Bolted to a robot's wrist before the gripper is fitted, this piece receives the gripper's stem and holds it in one orientation only. The wrist is ISO 9409-1-31.5-4-M5: four M5 threads on a 31.5 mm circle, a 20 mm centring bore and a hole for a 5 mm dowel on the same circle, midway between two threads. The stem comes up on the same axis with a radius of 7.47 mm cut by three flats 6.22 mm from its axis, two of them opposite and the third square to them, has an M5 thread through the opposite two 6 mm from its end, and carries air fittings that, set level, begin 17.5 mm below that end; it brings about 1 N·m of bending, and 400 adapters are needed a year.

Since the wrist screws go in first, their heads are sunk from the gripper's side: 9.5 mm counterbores 8.5 mm deep leave 5.5 mm of metal under each head. I turn the disc from 6061-T6, 44 mm across and 14 mm thick, with a 19.98 mm pilot standing 3 mm proud.

The stem's seat is milled 12 mm deep, which keeps the lower face 5.5 mm clear of the air fittings when they are level. Its three flat walls stand 6.25 mm from the axis, 0.03 mm off the flats. The two corners between the flats are R2, so the stem's edges, 4.14 mm from the middle of each flat, meet straight wall. The corners on the round side are R3 and stop a reversed stem at the mouth.

An M5 screw from the side crosses the seat at half depth and draws the stem against the wall. Its head is sunk in the rim. The dowel's hole is 4.98 mm for a press fit.

The part in CadQuery (millimetres):

```python
"""Robot adapter. Its upper face is ISO 9409-1-31.5-4-M5. It goes onto the robot first; the gripper then plugs in, held by one screw from the side"""

from math import cos, radians, sin, tan
import cadquery as cq

EDGE_BREAK = 0.3
LEAD_IN = 0.5
DRILL_POINT = 140
PILOT_PLAY = 0.06
STEM_D = 15
ADAPTER_D, ADAPTER_T, SEAT_W, SEAT_DEEP = 44, 14, 12.5, 12
SEAT_R, SEAT_KEY_R = 2, 3  # the corners between the flats clear the stem's edges; those on its round side keep a reversed stem out
ISO_PCD, ISO_HOLE_D, ISO_PILOT_D, ISO_PILOT_L = 31.5, 5.5, 19.98, 3
ISO_PIN_HOLE_D = 4.98
ISO_PIN_HOLE_L = 6
WRIST_SINK_D = 9.5
WRIST_SINK_L = 8.5
CROSS_HEAD_X = 15
FLAT = (SEAT_W - PILOT_PLAY) / 2


def drilled(d, depth):
    """The room that a drill takes out."""
    tip = depth + d / 2 / tan(radians(DRILL_POINT / 2))
    return (
        cq.Workplane("XZ")
        .polyline([(0, 0), (d / 2, 0), (d / 2, -depth), (0, -tip)])
        .close()
        .revolve(360, (0, 0), (0, 1))
    )


def stem_flats(height, radius, key_radius, play=0):
    """Three flats at the stem's top, where the fittings seal; they go into the adapter one way only."""
    side = FLAT + play
    return (
        cq.Workplane("XY")
        .center(0, (side - STEM_D / 2) / 2)
        .rect(2 * side, side + STEM_D / 2)
        .extrude(height)
        .edges("|Z and >Y")
        .fillet(radius)
        .edges("|Z and <Y")
        .fillet(key_radius)
    )


WRIST_SCREWS = [(ISO_PCD / 2 * cos(radians(a)), ISO_PCD / 2 * sin(radians(a))) for a in range(45, 360, 90)]

top = ADAPTER_T + ISO_PILOT_L
pilot = cq.Workplane("XY").circle(ISO_PILOT_D / 2).extrude(top).edges(">Z").chamfer(LEAD_IN)
adapter = (
    cq.Workplane("XY")
    .circle(ADAPTER_D / 2)
    .extrude(ADAPTER_T)
    .edges("%CIRCLE")
    .chamfer(LEAD_IN)
    .union(pilot)
    .cut(stem_flats(SEAT_DEEP, SEAT_R, SEAT_KEY_R, PILOT_PLAY / 2))
)
seat_mouth = adapter.faces("<Z").val().innerWires()
adapter = adapter.newObject(seat_mouth).edges().chamfer(EDGE_BREAK)

cross_hole = cq.Workplane("YZ", origin=(0, 0, SEAT_DEEP / 2)).circle(ISO_HOLE_D / 2).extrude(ADAPTER_D)
cross_head = cq.Workplane("YZ", origin=(CROSS_HEAD_X, 0, SEAT_DEEP / 2)).circle(WRIST_SINK_D / 2).extrude(ADAPTER_D)

result = (
    adapter.cut(cross_hole)
    .cut(cross_head)
    .faces("<Z")
    .workplane(origin=(0, 0, 0))
    .pushPoints(WRIST_SCREWS)
    .cboreHole(ISO_HOLE_D, WRIST_SINK_D, WRIST_SINK_L)
    .cut(drilled(ISO_PIN_HOLE_D, ISO_PIN_HOLE_L).translate((0, ISO_PCD / 2, ADAPTER_T)))
)
```
